- Roof over two upright frame walls; it also carries a small lift drive and a lamp. 40 a year.
- From the middle (x) and the front wall's face (y), in mm: the walls' tops are level, at y 0 to 50 and 310 to 360. Sheet covers join on at x ±415.5.
- M24 lifting eyes screw into the walls at x ±345, y 25 and 335.
- The walls' tops have M10 threads for this plate, 24 deep, at x ±395 and ±170, y 25 and 335.
- A thrust bearing, 60 outside, stands 8 above the walls' tops at (265; 120). A bridge below carries its load.
- The drive's bed plate lies on top, with M6 screws at x -115 and 190, y 40 and 155. It hands on 16 N m and about 13 kg.
- Lamp foot: M6 at x -291 and -223, y 25.
- Cable glands M20 × 1.5, thread up to 11 long, at (30; 270) and (-257; 135).
- In full view; scale and oil.

The loads are slight, 16 N m and 13 kg over a gap of 260, so screws and threads decide the thickness. Eight M10 cap screws hold the plate to the walls. Their heads are sunk 10.5 mm to lie below the surface, and 15 mm leaves 4.5 under them. The glands' 11 mm threads also fit into 15, so nobody has to hold a nut between the walls. The M6 screws of lamp and bed find their threads here too.

The plate is 830 × 360, flush with both walls' outer faces and 0.5 mm short of the sheet covers.

The bearing comes up through a 63 hole with 1.5 mm of room all round. The plate must not touch it, or it would take load meant for the bridge. The lifting eyes pass through 26 holes into the walls, which carry the machine's weight.

S355 plate is laser-cut, then chamfered, drilled and tapped on the mill. Nickel plating keeps this visible face from rusting.

The part in CadQuery (millimetres):

```python
"""Top plate. Spans the walls; z = 0 is their top."""

import cadquery as cq


def grid(us, vs):
    return [(u, v) for u in us for v in vs]


def both(size, about=0):
    return (about - size, about + size)


CLEAR = {4: 4.5, 5: 5.5, 6: 6.6, 8: 9, 10: 11, 12: 13.5, 16: 17.5, 20: 22}
SINK = {4: 8, 5: 10, 6: 11, 8: 15, 10: 18, 12: 20, 16: 26, 20: 33}
PLATE_EDGE = 0.5  # chamfer round the upper face; all other cut edges are brushed to R0.3 before coating
LIFT_BEARING = (25, 60, 24)  # 51405
WALL_T = 50
WALL_GAP = 260
REAR_IN = -WALL_T - WALL_GAP
REAR_OUT = REAR_IN - WALL_T
WALL_MIDDLES = (WALL_T / 2, -REAR_IN + WALL_T / 2)
EYE_X = both(345)  # M24 for lifting eyes
LIFT_X, LIFT_Z = 265, -120
ROOF_HALF, ROOF_T, ROOF_SCREWS = 415, 15, (*both(395), *both(170))
LIFT_BED_SCREWS = grid((-115, 190), (40, 155))
GLAND_THREAD = 20
LIFT_GLAND, LAMP_GLAND = (30, 270), (-257, 135)
LAMP_X = -257
LAMP_SCREWS = grid(both(34), [0])


def shifted(points, by):
    return [(u + by[0], v + by[1]) for u, v in points]


def sunk(size):
    return size + 0.5


LIFT_AT = (LIFT_X, -LIFT_Z)

blank = cq.Workplane("XY").box(2 * ROOF_HALF, -REAR_OUT, ROOF_T, centered=(True, False, False))

plate = (
    blank.faces(">Z").edges().chamfer(PLATE_EDGE)
    .intersect(blank.edges("|Z").chamfer(2))
    .faces(">Z").workplane(origin=(0, 0, 0))
    .pushPoints(grid(ROOF_SCREWS, WALL_MIDDLES)).cboreHole(CLEAR[10], SINK[10], sunk(10))
    .pushPoints(grid(EYE_X, WALL_MIDDLES)).hole(26)
    .pushPoints([LIFT_AT]).hole(LIFT_BEARING[1] + 3)
    .pushPoints([LIFT_GLAND, LAMP_GLAND]).hole(GLAND_THREAD)
    .pushPoints(LIFT_BED_SCREWS + shifted(LAMP_SCREWS, (LAMP_X, WALL_MIDDLES[0]))).hole(6)
)

result = plate
```
